- Inner hoop of a basket's rim. It backs the tops of 24 uprights, whose inner faces lie 85.6 mm from the axis.
- The rim is 12 mm high.
- Twelve tacks of 1.2 mm wire come through from outside at mid-height, at 15°, 45°, 75° and so on. Their points are curled back into this part and need about 1 mm of wood.
- Two 3 mm rivets pass through at 0° and 180°, also at mid-height. An 8 mm spring washer presses on the inner face with 28 N.
- The outer hoop is double from 70° to 110°.
- Each rivet carries up to 30 N upward.
- The opening must stay at least 150 mm clear.
- Food and hands touch it; indoors.
- Quantity: 10,000 a year.

This band has to hold the curled tack points, so it is 1.5 mm thick: about 1 mm for the wire, with some wood left behind it. It is undyed maple, steamed and curled, 12 mm wide to match the rim, with long edges rounded at 0.5 mm for hands.

The ends overlap by 40° at full thickness. The extra layer steps inward by 1.55 mm, so the outer face stays against the uprights along the overlap. The opening there is still far wider than 150 mm.

The overlap is centred at 270°, opposite the outer hoop's, so the two thick places do not coincide. The tacks at 255° and 285° pass through both layers and close the hoop.

Two 3.2 mm holes at 0° and 180° take the rivets with 0.2 mm of play. They are drilled with the rim already tacked together, so that all its layers line up.

The part in OpenSCAD (millimetres):

```openscad
// Inner band.

$fn = 96;
HOOP_FN = 360;  // facets in a full turn of the hoop
eps = 0.01;

FLOOR_D = 176;
NOTCH_DEPTH = 2.4;
WALL_IN = FLOOR_D / 2 - NOTCH_DEPTH;
BAND_W = 12;
BAND_EDGE_R = 0.5;
INNER_BAND_T = 1.5;
LAP = 40;  // degrees; two tacks go through it, one near each end
LAP_GAP = 0.05;
KNEE_OFFSET = 40;  // the bend at the top of the ramp is this much tighter than the hoop
INNER_STEP = INNER_BAND_T + LAP_GAP;
INNER_LAP_AT = 270;
PIVOT_HOLE = 3.2;  // in the wall, drilled in one pass through the tacked rim

function polar(r, angle) = [r * cos(angle), r * sin(angle), 0];

module section() {
    offset(r = BAND_EDGE_R, $fn = 32)
        offset(delta = -BAND_EDGE_R)
            square([INNER_BAND_T, BAND_W], center = true);
}

// Strip bent to radius r, from angle start through the given sweep
module bend(r, start, sweep) {
    rotate(start)
        rotate_extrude(angle = sweep, $fn = HOOP_FN)
            translate([r, 0])
                section();
}

// A lapped hoop: an arc at r, a ramp, and an arc at r + step.
module hoop(r, step, lap_at) {
    ramp = acos(KNEE_OFFSET / (KNEE_OFFSET + step));
    start = lap_at - LAP / 2;
    end = lap_at + LAP / 2;
    knee_r = r - KNEE_OFFSET;
    knee = polar(KNEE_OFFSET + step, end + ramp);  // centre of the bend
    ramp_l = (KNEE_OFFSET + step) * sin(ramp);

    bend(r, start, LAP);

    // straight ramp, tangent to the arcs at both ends
    rotate(end)
        translate([r, -eps, 0])
            rotate([-90, 0, 0])
                linear_extrude(height = ramp_l + 2 * eps)
                    section();

    translate(knee)
        bend(knee_r, end, ramp + eps);

    bend(r + step, end + ramp, 360 - ramp);
}

r = WALL_IN - INNER_BAND_T / 2 - INNER_STEP;

// one bore along X makes both pivot holes
module pivots() {
    rotate([0, 90, 0])
        cylinder(d = PIVOT_HOLE, h = FLOOR_D, center = true);
}

difference() {
    hoop(r, INNER_STEP, INNER_LAP_AT);
    pivots();
}
```
